A thumb rolls this part to focus a binocular. It turns in place and drives a sliding stem that cannot rotate.

Measure along the axis from the inner face of the near cross wall; the far wall's face is at 9.7 mm. Both walls are ABS, split along the axis with the body's two shells, and have 10.7 mm holes, 2 mm deep in the near one and 1.7 mm in the far one. Each has a flat face round its hole, 13.4 mm across, but the far one slopes away from the wheel beyond 5 mm to each side of the axis. The body is 24 mm wide, with side openings from 0 to 8.4 mm. Its roof is 17 mm from the axis.

The ABS stem is 7 mm round with two flats 5 mm apart. Its right-hand groove has 3 mm lead, is 2 mm wide and 0.8 mm deep, with 30 degree flanks. At every focus setting the groove is present from 0 to 3 mm.

Finger and thumb may each push 15 N at the rim against the end stop. Yearly need: 200,000.

The wheel rubs on ABS at its thread, hubs and shoulders, so it is moulded in acetal.

At 33 mm across, it stands 4.5 mm out of each side of the body and clears the roof by 0.5 mm. Fourteen ribbed lobes give grip. The 7 mm rim is cored to a 1.5 mm web.

Hubs of 10.4 mm turn in the walls' holes. The shoulders are 9.5 mm apart, which leaves 0.2 mm of float so that moulding scatter does not pinch the wheel.

The nut is a single rib of 330 degrees, centred 2.2 mm from the near wall, where the stem always has thread. With less than a full turn, two core pins can form it and nothing unscrews. It is 0.1 mm thinner than its groove.

Forced against the stop, 2 x 15 x 16.5 = 495 N mm gives roughly 200 N along the stem at a friction of 0.2. Only about 6 mm² of flank carries that, so it needs a test.

CAD program (CadQuery, mm):

```python
"""Focus wheel. Origin in the middle of the rim, 4.2 mm from the near wall's inner face; the axis is z, toward the far wall.

SEAT_FAR, SEAT_NEAR, WHEEL_Y, HUB_FAR and NUT_Y count from a point on the axis 32.7 mm beyond the near wall's inner face.
"""

from math import cos, radians, sin, tan
import cadquery as cq

WALL = 1.5
DRAFT = 1
PLAY = 0.2
SEAT_FAR = -23
SEAT_NEAR = -32.7
RIB = 1.2
ROD_D = 7
LEAD, THREAD_DEPTH, THREAD_FLANK, GROOVE_W, NUT_ARC = 3, 0.8, 30, 2, 330
WHEEL_Y, WHEEL_R, WHEEL_ROOT_R, WHEEL_W, LOBES = -28.5, 16.5, 14, 7, 14
HUB_D, HUB_FAR, SHOULDER_D, NUT_Y = 10.4, -21.5, 12.4, -30.5
END_FLOAT, THREAD_PLAY = 0.2, 0.1  # together the focus's lost motion


def polar(r, angle):
    return r * cos(radians(angle)), r * sin(radians(angle))


def lean(height, angle=DRAFT):
    return abs(height) * tan(radians(angle))


def turned(*points):
    """The solid of revolution of an outline of (r, z) points."""
    return cq.Workplane("XZ").polyline(points).close().revolve(360, (0, 0, 0), (0, 1, 0))


def toothed(tooth, count, height, draft=DRAFT):
    """A drafted disc whose rim repeats one tooth of (radius, fraction of the pitch) points."""
    outlines = []
    for z in (0, height):
        shrink = 1 - lean(z, draft) / max(r for r, _ in tooth)
        points = [cq.Vector(*polar(r * shrink, (k + at) * 360 / count), z) for k in range(count) for r, at in tooth]
        outlines.append(cq.Wire.makePolygon(points, close=True))
    return cq.Workplane(obj=cq.Solid.makeLoft(outlines, True))


def thread_turn(z, start, arc, slack=0):
    """Part of a turn of the right-hand focus thread's groove, which passes +x at height z; slack thins it to the nut's rib."""
    inner, outer = ROD_D / 2 - THREAD_DEPTH + 2 * slack, ROD_D / 2 + 0.5
    half = [(GROOVE_W - slack) / 2 + (r - ROD_D / 2) * tan(radians(THREAD_FLANK)) for r in (inner, outer)]
    helix = cq.Workplane(obj=cq.Wire.makeHelix(LEAD, LEAD * arc / 360, ROD_D / 2))
    return (
        cq.Workplane("XZ")
        .polyline([(inner, -half[0]), (outer, -half[1]), (outer, half[1]), (inner, half[0])])
        .close()
        .sweep(helix, isFrenet=True)
        .rotate((0, 0, 0), (0, 0, 1), start)
        .translate((0, 0, z + LEAD * start / 360))
    )


near, far, end, nut_z = (y - WHEEL_Y for y in (SEAT_NEAR + END_FLOAT / 2, SEAT_FAR - END_FLOAT / 2, HUB_FAR, NUT_Y))
rim_r, bore_r, depth = WHEEL_ROOT_R - WALL, ROD_D / 2 + PLAY, WHEEL_R - WHEEL_ROOT_R
# A lobe's ribbed flank, from tip to root: fractions of the depth and of the pitch
flank = [(0, 0.07), (0.1, 0.14), (0.3, 0.16), (0.35, 0.2), (0.55, 0.21), (0.6, 0.25), (0.8, 0.27), (0.9, 0.33), (1, 0.42)]
lobe = [(WHEEL_R - down * depth, side * at) for side in (-1, 1) for down, at in flank[::side]]
part = toothed(lobe, LOBES, WHEEL_W, 2).translate((0, 0, -WHEEL_W / 2))
for side in (1, -1):
    part = part.cut(turned((0, side * WALL / 2), (rim_r, side * WALL / 2), (rim_r + 0.1, side * WHEEL_W / 2), (0, side * WHEEL_W / 2)))
# Hub with a journal and a shoulder at each end
part = part.union(turned((bore_r, near - RIB), (HUB_D / 2, near - RIB), (HUB_D / 2, near), (SHOULDER_D / 2, near), (SHOULDER_D / 2 + 0.1, 0),
                         (SHOULDER_D / 2, far), (HUB_D / 2, far), (HUB_D / 2, end), (bore_r, end)))
part = part.cut(turned((0, near - RIB), (bore_r, near - RIB), (bore_r, nut_z), (bore_r + lean(end - nut_z), end), (0, end)))
part = part.union(thread_turn(nut_z, -NUT_ARC / 2, NUT_ARC, THREAD_PLAY))

result = part
```
